To finish an aircraft's right wing, this piece is glued to the end of a panel whose chord is 145 mm, in a section 12% thick with 3% camber, and reaches at most 350 mm further out. It should lower the drag that the tip causes. From the seam and the spar's axis, a 14 mm carbon tube runs 47 mm in and a 12 mm tube 220 mm; they carry the bending, and the shell must slide on them as it warms. A 3 mm dowel sits 36 mm ahead, and the leading edge at the seam 54 mm. The aileron ends 195 mm out. Its hinge line lies 56 mm behind the spar's axis at the seam and 42 at that end, with its last bearing, a 2.5 mm bush, 169 mm out. The aileron swings 20° up and 12° down, and its 1.5 mm hinge wire must go in and come out from the tip. The shop makes 60 a year and can't laminate.

A winglet lowers the tip's drag without much more span. It turns up through 72° on an 18 mm radius and runs on for 110 mm, while the chord falls from 120 to 54 mm. The whole piece then reaches about 313 mm from the seam.

That double shape would need a split mould; sintered PA12 makes it in one piece. The skin is 0.8 mm, thickened to 1.2 round the bend. The hollow runs on from wing to winglet, so the powder can leave at the seam. Three ribs guide the tubes in bores 0.2 mm over their size, which run 8 mm past the tubes' ends for movement with heat.

A cove with 0.6 mm of gap takes the aileron's nose, and one lug holds the last bush. Beside the aileron, a solid block 25 mm long guides the hinge wire through a 1.8 mm hole out past the winglet. Behind it, between the aileron's end and the outermost rib, lies a pocket of about 0.7 cm³, whose powder a plain rib would shut in. So that rib has a 4 mm hole midway between the skins, 6 mm behind the hinge line.

The model, in CadQuery:

```python
"""Right wing tip. x runs outward from the aircraft's middle, so the seam lies at 1205; y runs forward and z up from the spar's axis."""

import math
import cadquery as cq

SKIN = 0.8
RIB = 1.2
PUSH, RUN = 0.2, 0.3  # sintered holes are this much wider than a bonded pin, and than one that turns
LEAD = 54
BREAK, TIP_SEAM, TIP = 620, 1205, 1467  # the seam at the tip panel
PLAN = [(BREAK, 202, 1.5), (TIP, 120, 0)]
THICKNESS, CAMBER = 0.12, 0.03  # section
CANT, BEND_R, BLADE = 72, 18, 110  # winglet
SPARS = [(14, 930, 1252), (12, 1190, 1425)]
TIP_RIBS = (1240, 1325, 1412)
DOWEL = (TIP_SEAM, 36)
DOWEL_D = 3
AILERON_SPAN = (850, 1400)
HINGE_AT = 0.76
AILERON_LUG = 525
TIP_BLOCK = 25
POWDER_HOLE = (4, 6)  # through the outermost rib: its width, and how far it lies behind the hinge line
WIRE, LUG_WIDE, LUG_R, COVE = 1.5, 3, 2.4, 0.6
FUNNEL = (4.6, 7)
WIRE_BEND = 635  # along the hinge
BUSH_D = 2.5


def steps(a, b, count):
    return [a + (b - a) * k / count for k in range(count + 1)]


def block(x0, x1, y0, y1, z0, z1):
    return cq.Solid.makeBox(x1 - x0, y1 - y0, z1 - z0, cq.Vector(x0, y0, z0))


def barrel(start, end, d):
    run = cq.Vector(end) - cq.Vector(start)
    return cq.Solid.makeCylinder(d / 2, run.Length, cq.Vector(start), run)


def spot(place, x=0.0, y=0.0, z=0.0):
    return cq.Vector((place * cq.Location((x, y, z))).toTuple()[0])


def aerofoil(place, lead, chord, incidence=0.0, ratio=THICKNESS, arch=CAMBER):
    """A NACA four-digit section with a 1 mm trailing edge: gives the point at a share of the chord, on the upper (1) or lower (-1) side."""
    tilted = place * cq.Location((0, 0, 0), (1, 0, 0), incidence)

    def camber(f):
        return arch * chord * (1 - ((f - 0.4) / (0.4 if f < 0.4 else 0.6)) ** 2)

    return lambda f, side: spot(tilted, 0.0, lead - f * chord, camber(f) - camber(0.3) + side * half_thickness(f, ratio * chord))


def half_thickness(f, thick, edge=0.5):
    return 5 * thick * (0.2969 * math.sqrt(f) - 0.126 * f - 0.3516 * f ** 2 + 0.2843 * f ** 3 - 0.1036 * f ** 4) + edge * f


def inside(surface, f, side, inset):
    point, along = surface(f, side), (surface(f + 0.0001, side) - surface(f - 0.0001, side)).normalized()
    inward = (surface(f, -side) - point).normalized()
    return point + inward * (inset / inward.cross(along).Length)


def foil(surface):
    """The outline of an aerofoil."""
    points = [surface(u * u, 1 if u < 0 else -1) for u in steps(-1, 1, 24)]
    return cq.Wire.assembleEdges([cq.Edge.makeSpline(points, parameters=list(range(25))), cq.Edge.makeLine(points[-1], points[0])])


def cell(surface, front, rear, inset=SKIN):
    """The outline of the room inside an aerofoil, between two shares of its chord."""
    upper, lower = ([inside(surface, u * u, side, inset) for u in steps(math.sqrt(front), math.sqrt(rear), 10)] for side in (1, -1))
    return cq.Wire.assembleEdges([
        cq.Edge.makeSpline(upper[::-1], parameters=list(range(11))), cq.Edge.makeLine(upper[0], lower[0]),
        cq.Edge.makeSpline(lower, parameters=list(range(11))), cq.Edge.makeLine(lower[-1], upper[-1])])


def window(surface, front, rear, before=1, after=3, rim=3.0):
    """A lightening hole through a rib."""
    shares = steps(front, rear, 2)
    points = [inside(surface, f, 1, rim) for f in shares] + [inside(surface, f, -1, rim) for f in reversed(shares)]
    return (
        cq.Workplane("YZ", origin=(points[0].x - before, 0, 0))
        .polyline([(p.y, p.z) for p in points]).close()
        .extrude(before + after)
    )


def ruled(*outlines):
    return cq.Solid.makeLoft(list(outlines), True)


def plan(x):
    a, b = PLAN
    return [u + (v - u) * (x - a[0]) / (b[0] - a[0]) for u, v in zip(a[1:], b[1:])]


def wing_at(x):
    return aerofoil(cq.Location((x, 0, 0)), LEAD, *plan(x))


def share(x, y):
    return (LEAD - y) / plan(x)[0]


def middle(x, y):
    """The point half way between the wing's skins."""
    f = share(x, y)
    return cq.Vector(x, y, (wing_at(x)(f, 1).z + wing_at(x)(f, -1).z) / 2)


def winglet_at(turn, run=0.0):
    bent, risen = turn / CANT, run / BLADE
    tip = PLAN[-1][1]
    chord = tip - 20 * bent ** 2 - 46 * risen
    place = cq.Location((TIP, 0, BEND_R), (0, 1, 0), -turn) * cq.Location((run, 0, -BEND_R))
    return aerofoil(place, LEAD - tip + chord + 2 * bent + 4 * risen, chord, 0, THICKNESS - 0.02 * bent, CAMBER - 0.02 * bent)


def hinge_radius(rows, x):
    (x0, r0), (x1, r1) = rows
    return r0 + (r1 - r0) * (x - x0) / (x1 - x0)


def cove(rows, x0, x1):
    """What a control surface takes out of the fixed surface ahead of it."""
    def outline(x):
        r = hinge_radius(rows, x) + COVE
        lip, high = r * math.cos(math.radians(50)), r * math.sin(math.radians(50))
        return (
            cq.Workplane("YZ", origin=(x, 0, 0))
            .moveTo(lip, high).threePointArc((r, 0), (lip, -high))
            .lineTo(lip, -15).lineTo(-150, -15).lineTo(-150, 15).lineTo(lip, 15)
            .close().val()
        )
    return ruled(outline(x0), outline(x1))


def rear_web(rows, x0, x1):
    """All that lies behind the web which closes a cove."""
    def outline(x):
        y = hinge_radius(rows, x) + COVE + SKIN
        return cq.Wire.makePolygon([cq.Vector(x, y, -20), cq.Vector(x, -160, -20), cq.Vector(x, -160, 20), cq.Vector(x, y, 20)], close=True)
    return ruled(outline(x0), outline(x1))


def hinge_lug(rows, x):
    reach = hinge_radius(rows, x) + COVE + SKIN / 2
    return (
        cq.Workplane("YZ", origin=(x, 0, 0))
        .moveTo(0, LUG_R).lineTo(reach, LUG_R).lineTo(reach, -LUG_R).lineTo(0, -LUG_R)
        .threePointArc((-LUG_R, 0), (0, LUG_R)).close()
        .extrude(LUG_WIDE / 2, both=True)
        .val()
    )


def funnel(x):
    """Its throat lies at x on the hinge, and it opens toward the tip, where the wire comes from."""
    return cq.Solid.makeCone(WIRE / 2, FUNNEL[0] / 2, FUNNEL[1] + 0.1, cq.Vector(x, 0, 0), cq.Vector(1, 0, 0))


def bush_seat(x):
    return barrel((x - LUG_WIDE, 0, 0), (x + LUG_WIDE, 0, 0), BUSH_D + 0.1)


def aileron_line():
    """The aileron's hinge in the wing, and its rows."""
    (a, b), tails = ([(wing_at(x)(f, 1) + wing_at(x)(f, -1)) * 0.5 for x in AILERON_SPAN] for f in (HINGE_AT, 1))
    along = (b - a).normalized()
    place = cq.Location(cq.Plane(a, along, along.cross(a + b - tails[0] - tails[1]).normalized()))
    radii = [(wing_at(x)(HINGE_AT, 1) - wing_at(x)(HINGE_AT, -1)).Length / 2 for x in AILERON_SPAN]
    return place, [((p - a).Length, r) for p, r in zip((a, b), radii)]


AILERON, AILERON_ROWS = aileron_line()
AILERON_LONG = AILERON_ROWS[1][0]


def wing_rib(x, bore):
    """A rib from x outward, with a collar on the spar and lightening holes."""
    return (
        cq.Workplane(obj=block(x, x + RIB, -200, 60, -25, 25))
        .cut(window(wing_at(x), share(x, -12), 0.66))
        .cut(window(wing_at(x), 0.07, share(x, 16)))
        .union(cq.Workplane(obj=block(x - 3, x + RIB + 3, -bore / 2 - 1.5, bore / 2 + 1.5, -25, 25)))
    )


def pin_boss(x, y, reach, d):
    return block(x, x + reach, y - d / 2 - 2, y + d / 2 + 2, -25, 25)


def pin_hole(x, y, reach, d):
    return barrel(middle(x, y) - cq.Vector(reach, 0, 0), middle(x, y) + cq.Vector(reach, 0, 0), d + PUSH)


def spar_bore(k):
    outside, start, end = SPARS[k]
    return barrel((start, 0, 0), (end + 8, 0, 0), outside + PUSH)


def aileron_cut():
    return cove(AILERON_ROWS, -0.8, AILERON_LONG + 0.8).moved(AILERON)


def tip_guide():
    """The aileron wire's way through the winglet and the block beside the aileron."""
    way = barrel((AILERON_LONG - 1, 0, 0), (WIRE_BEND + 5, 0, 0), WIRE + RUN)
    return way.fuse(funnel(AILERON_LONG + TIP_BLOCK - FUNNEL[1])).moved(AILERON)


def powder_hole():
    """The way out of the pocket behind the wire's block, through the outermost rib."""
    d, behind = POWDER_HOLE
    x = TIP_RIBS[-1]
    point = middle(x, LEAD - HINGE_AT * plan(x)[0] - behind)
    return barrel(point - cq.Vector(3, 0, 0), point + cq.Vector(3, 0, 0), d)


def make_right_wing_tip():
    turns = steps(0, CANT, 4)

    room = cq.Workplane(obj=ruled(cell(wing_at(TIP_SEAM + 1.5), 0.015, 0.92), cell(wing_at(TIP), 0.015, 0.92)))
    room = room.cut(rear_web(AILERON_ROWS, 0, AILERON_LONG + 2).moved(AILERON))
    for x, k in zip(TIP_RIBS, (0, 1, 1)):
        room = room.cut(wing_rib(x, SPARS[k][0]))
    room = (
        room.cut(pin_boss(TIP_SEAM, 0, 8, SPARS[0][0]))
        .cut(pin_boss(*DOWEL, 12, DOWEL_D))
        .cut(block(TIP - 3, TIP + 1, -200, 60, -25, 25))
        .cut(block(AILERON_LONG, AILERON_LONG + TIP_BLOCK, -3, 3, -10, 10).moved(AILERON))
    )

    passage = ruled(
        cell(wing_at(TIP - 4), 0.06, 0.62, 1.2), *(cell(winglet_at(turn), 0.06, 0.62, 1.2) for turn in turns[1:]),
        cell(winglet_at(CANT, 6), 0.03, 0.85), cell(winglet_at(CANT, BLADE - 1.5), 0.06, 0.78))

    return (
        cq.Workplane(obj=ruled(foil(wing_at(TIP_SEAM)), foil(wing_at(TIP))))
        .union(cq.Workplane(obj=cq.Solid.makeLoft([foil(winglet_at(turn)) for turn in turns])))
        .union(cq.Workplane(obj=ruled(foil(winglet_at(CANT)), foil(winglet_at(CANT, BLADE)))))
        .cut(room)
        .cut(window(wing_at(TIP_SEAM), share(TIP_SEAM, -14), 0.66))
        .cut(passage)
        .cut(aileron_cut())
        .union(cq.Workplane(obj=hinge_lug(AILERON_ROWS, AILERON_LUG).moved(AILERON)))
        .cut(spar_bore(0))
        .cut(spar_bore(1))
        .cut(tip_guide())
        .cut(powder_hole())
        .cut(pin_hole(*DOWEL, 10.5, DOWEL_D))
        .cut(bush_seat(AILERON_LUG).moved(AILERON))
    )


result = make_right_wing_tip()
```
